Inside a sealed dial, this part shows the level by following a magnet that turns beneath the dial's floor, over a sweep of 270°. It carries a ring magnet, 10 x 5 x 3 mm and magnetised across, as near the floor as it can run, and turns on a fixed 1.5 mm pin with a rounded tip 3.3 mm above that floor; the window of the finished dial is 4.7 mm above the floor, the side wall at 17.5 mm radius, and the white scale's marks lie between 13 and 16.5 mm. Thick silicone fluid between pin and bore is to damp it, the magnets pull it down onto the pin, and 20,000 are needed each year.

The hand has to be light, dark against a white scale and cheap to repeat, so it is one ABS moulding with a straight pull. The blade is 1 mm thick and tapers from 5 mm at its tail to 2 mm at the tip, which reaches 16 mm, well into the marks and 1.5 mm short of the wall.

Under the blade a 12.4 mm hub has a 10.2 mm pocket, 3 mm deep, in which the magnet is glued flush. A 4.6 mm post fills the magnet's middle and holds the blind 1.8 mm bore. Its end rests on the pin's tip, so the hub runs 0.3 mm above the floor and rubs only near the axis. The 0.15 mm all round the pin holds the silicone. At 4 mm high overall, the pointer clears the window by 0.4 mm.

CAD program (CadQuery, mm):

```python
"""Pointer. The blade points along +x; the hub under it holds the dial magnet."""

import cadquery as cq

PIN_D = 1.5
PIN_PLAY = 0.3
POINTER_HUB, POINTER_H, POINTER_T = 12.4, 4, 1
POINTER_TIP, POINTER_TAIL = (16, 2), (9, 5)  # length, width
POCKET_D, POINTER_POST = 10.2, 4.6

(tip, tip_w), (tail, tail_w), under = POINTER_TIP, POINTER_TAIL, POINTER_H - POINTER_T

blade = (
    cq.Workplane("XY", origin=(0, 0, under))
    .polyline([(-tail, -tail_w / 2), (tip, -tip_w / 2), (tip, tip_w / 2), (-tail, tail_w / 2)])
    .close()
    .extrude(POINTER_T)
)
pocket = cq.Workplane("XY").circle(POCKET_D / 2).circle(POINTER_POST / 2).extrude(under)
pin_hole = cq.Workplane("XY").circle((PIN_D + PIN_PLAY) / 2).extrude(under)

result = (
    cq.Workplane("XY")
    .circle(POINTER_HUB / 2)
    .extrude(POINTER_H)
    .union(blade)
    .cut(pocket)
    .cut(pin_hole)
)
```
